The crank of a rib spreader turns in a bore through the front and rear walls of a housing, with a toothed bar running between them. This piece closes the crank's rear end: it is the rear bearing, and it keeps the crank from being pulled out while the bar is in place.

- Rear wall: 14 mm bore, 3.5 mm thick, hardened stainless steel.
- Crank: two drive pins end in round tenons, 2.8 mm across, 3.4 mm long, 8.8 mm between centres. Their shoulders lie 0.1 mm inside the rear wall. The joint is permanent.
- With the bar removed, crank and disc lift out together through the front wall's 14 mm bore.
- Radial load up to about 1.2 kN, with the handle raised under full load.
- Nothing may project behind the housing, which faces the patient.
- Steam at 134 °C, repeated washing.
- One per instrument, 1,000 a year.

The piece is a plain journal with two holes, turned and parted from 420 stainless bar and drilled in a jig. It is brazed to the tenons in the furnace run that hardens both parts to 48 HRC, and its rim is then ground together with the crank's front journal, so that the two are in line.

At 13.92 mm it has 0.08 mm of play in the bore and passes out through the front wall. It is 3.4 mm thick, which fills the wall from the pins' shoulders to the rear face and leaves nothing proud. Less the 0.3 mm chamfers, 2.8 mm bears: 1,200/(13.92 x 2.8) = 31 MPa.

The holes are 2.9 mm, a gap of 0.05 mm round each tenon for the filler to run into. About 1.1 mm of metal remains outside each hole.

The model, in FreeCAD:

```python
"""End disc. Sits on the pins' shoulders, behind the rack."""

import FreeCAD as App
import Part
from FreeCAD import Vector

PASSAGE_T = 6
PITCH = 8
BASE_T = 13
WALL = (BASE_T - PASSAGE_T) / 2
BORE_D = 14
JOURNAL_PLAY = 0.08
CHAMFER = 0.3
PIN_SPACING = PITCH + 0.8
PINS = [(-PIN_SPACING / 2, 0), (PIN_SPACING / 2, 0)]
JOURNAL_D = BORE_D - JOURNAL_PLAY
DISC_T = WALL - 0.1
TENON_HOLE = 2.9

disc = Part.makeCylinder(JOURNAL_D / 2, DISC_T)
rims = [e for e in disc.Edges if isinstance(e.Curve, Part.Circle)]
disc = disc.makeChamfer(CHAMFER, rims)

holes = [
    Part.makeCylinder(TENON_HOLE / 2, DISC_T + 2, Vector(x, y, -1))
    for x, y in PINS
]
result = disc.cut(holes)
Part.show(result)
```
